For retina surgery, a small lens holder hangs over the eye. This part carries it on a vertical rod and sets its height.

Datum: rod axis and rod's lower end, with this part at its lowest; x points to the optical axis, z up.

- Rod: 5 mm, with a flat 1.5 mm from the axis on the -x side, from z +7.8 to +56. The part slides up 40 mm, is fixed by an M3 thumb screw, and must neither turn nor fall off.
- Above: a slider's underside at z +60, and a 9 mm screw head at x 13 reaching down to +57.5. When the lens is pushed up, rod, slider and this part yield together by up to 20 mm, and the screw stays: its head then reaches down to +37.5.
- Lens holder: pivots on an M3 shoulder screw along x at z -43, against a face at x 31.4. A 2.5 mm stop pin sits 7 mm above the pivot.
- Handling: 10 N sideways at the lens, 28 mm below the pivot.
- Steam at 134 °C.
- 100 a year.

The rod and the lens pivot lie 31 mm apart, with a screw head in the way when the tip is raised. The part is a flat cranked arm, so it can be milled from 8 mm thick aluminium in one outline and then drilled. Clear-anodised 6061 is light and should stand steam, which is to be tested.

The upper block is 15 mm high, with a 5.03 mm bore for the rod. It ends at x 7.5, 1 mm short of the screw head. From there the leg first runs straight down, then slants out to the pivot face. So it clears the head by 0.8 mm even when the tip is raised and has fully yielded.

A 2.5 mm pin across the block runs along the rod's flat. It keeps the tip from turning, and the flat's lower end keeps it on the rod.

The leg's thinnest part is 4.5 x 8 mm. With 10 N at the lens, 76 mm below the block, it sees 760 / 27 = 28 MPa.

The model, in build123d:

```python
"""Viewer tip. Slides on the rod to set the lens's height. Its leg first runs straight down, to clear the screw head beside the rod.
The origin lies on the rod's axis, 155 mm above the rod's lower end."""

import math
from build123d import *

DOWN = (0, 0, -1)
LEFT = (-1, 0, 0)
RIGHT = (1, 0, 0)
FRONT = (0, -1, 0)
CUT = Mode.SUBTRACT
Z_TRAVEL = 25
OPTIC_Y = -8
RING_H = 17
WORKING_DISTANCE = 200  # from the window ring to the cornea, at the middle of the focus
VIEWER_AT = (-26, 28)
VIEWER_REACH = math.hypot(VIEWER_AT[0], VIEWER_AT[1] - OPTIC_Y)  # along its x, to the optical axis
GUIDE_END = -95
BALL_BUSH = (5, 10, 29)
VIEWER_SET = 40
HOLDER_DROP = 28
LENS_OUT = 13
LENS_UNDER = 2
STAND_OFF = 4
HOLDER_AT = (VIEWER_REACH - LENS_OUT, HOLDER_DROP + LENS_UNDER + STAND_OFF + Z_TRAVEL - VIEWER_SET - RING_H - WORKING_DISTANCE)
HERE = Location()


def both(size, middle=0):
    return (middle - size, middle + size)


def along(point, way):
    return Plane(origin=point, z_dir=way).location


def outline_of(points, plane=Plane.XY):
    """A closed outline through (u, v) or (u, v, corner radius)."""
    face = Face(Wire.make_polygon([p[:2] for p in points]))
    for u, v, r in (p for p in points if len(p) > 2):
        face = face.fillet_2d(r, [face.vertices().sort_by_distance((u, v, 0))[0]])
    return face.moved(plane.location)


def prism(points, plane, start, end, mode=Mode.ADD):
    extrude(outline_of(points, plane.offset(start)), end - start, dir=plane.z_dir, mode=mode)


def spun(profile, places=(HERE,), mode=Mode.ADD):
    """A body of revolution from (diameter, z) or (diameter, z, corner radius), at each place."""
    body = Solid.revolve(outline_of([(p[0] / 2, *p[1:]) for p in profile], Plane.XZ), 360, Axis.Z)
    add([body.moved(place) for place in places], mode=mode)


def hole(d, depth, points, way=DOWN, lead=0.0, point=False):
    """Holes that go in along way, with a lead-in chamfer; point: they end in the drill's cone."""
    mouth = [(d + 2 * lead, 0), (d, lead)] if lead else [(d, 0)]
    spun([(0, 0), *mouth, (d, depth), (0, depth + 0.3 * d * point)], [along(p, way) for p in points], CUT)


HOLDER_PIN, HOLDER_PIN_R, TIP_T = 2.5, 7, 8
KNEE_Z, SET_FLAT = (GUIDE_END - VIEWER_SET - 15, GUIDE_END - VIEWER_SET), 1.5
KNEE_SCREW_Z, KEY_AT = KNEE_Z[0] + 9, (-SET_FLAT - HOLDER_PIN / 2 - 0.03, KNEE_Z[0] + 4)  # a pin across the rod's flat keys the tip and keeps it on

(x, z), (low, high), near, far = HOLDER_AT, KNEE_Z, 3, 7.5
with BuildPart() as tip:
    prism([(-8, high, 2), (far, high, 2), (far, low - 9, 8), (x, z + 12, 4), (x, z - 6, 2), (x - TIP_T, z - 6, 2), (x - TIP_T, z + 12, 6),
           (near, low - 12, 8), (near, low, 1.3), (-8, low, 2)], Plane.XZ, *both(TIP_T / 2))
    hole(BALL_BUSH[0] + 0.03, high - low + 2, [(0, 0, high)], lead=0.3)
    hole(3, 8, [(-8, 0, KNEE_SCREW_Z)], RIGHT)
    hole(HOLDER_PIN - 0.02, TIP_T, [(KEY_AT[0], TIP_T / 2, KEY_AT[1])], FRONT)
    hole(3, TIP_T, [(x, 0, z)], LEFT)
    hole(HOLDER_PIN - 0.02, TIP_T, [(x, 0, z + HOLDER_PIN_R)], LEFT)

result = tip.part
```
